- Cover for the opening through which a cart's lead-acid battery slides out. It is taken off to reach the main fuse and plug, or to change the pack.
- Opening in a flat steel wall: 408 mm wide, from 75 to 340 mm above the rail.
- Six M5 tapped holes in the wall, 245 mm to each side of the opening's middle, at heights of 83, 208 and 333 mm.
- Room on the wall: 325 mm to each side of the middle, and from 50 to 415 mm high. The deck overhangs the wall by 10 mm, and nothing should stand out further.
- The battery may give off gas, which must escape upward, with fresh air let in below.
- Hot, dusty foundry; knocks from passing loads. 50 a year.

It comes off only for service, so it is a plain screwed plate with no hinge or latch. It measures 520 x 300 mm and overlaps the opening by 56 mm at the sides and 17 mm or more above and below, which leaves 15 mm of plate outside the side screws.

S235 sheet 3 mm thick stands knocks. With its 2.75 mm screw heads it stays within the deck's 10 mm overhang.

The gas decides the rest. Two rows of five slots, each 60 x 8 mm, lie 230 mm apart in height. Both rows fall inside the opening, at 93 and 323 mm above the rail. Air enters by the lower row and leaves with the gas by the upper one, without a fan. Each row has about 2,300 mm² free.

Slots, 5.5 mm screw holes and R4 corners are all laser-cut in one pass; then the plate is painted.

CAD program (CadQuery, mm):

```python
"""Battery door. Air comes in by the lower slots, and leaves with the pack's gas by the upper ones.

Drawn from the plate's middle, which lies 208 mm above the rail; y runs up, and the face at z = 0 lies on the wall.
"""

import cadquery as cq

HATCH_T = 3
BATTERY_DOOR_W = 520
BATTERY_DOOR_TALL = 300
BATTERY_DOOR_PITCH = (490, 125)
AIR_SLOT, AIR_SLOT_PITCH, AIR_SLOTS = (60, 8), (75, 230), 5

result = (
    cq.Workplane("XY")
    .rect(BATTERY_DOOR_W, BATTERY_DOOR_TALL)
    .extrude(HATCH_T)
    .edges("|Z")
    .fillet(4)
    .cut(cq.Workplane("XY").rarray(*BATTERY_DOOR_PITCH, 2, 3).circle(5.5 / 2).extrude(HATCH_T))
    .cut(cq.Workplane("XY").rarray(*AIR_SLOT_PITCH, AIR_SLOTS, 2).slot2D(*AIR_SLOT).extrude(HATCH_T))
)
```
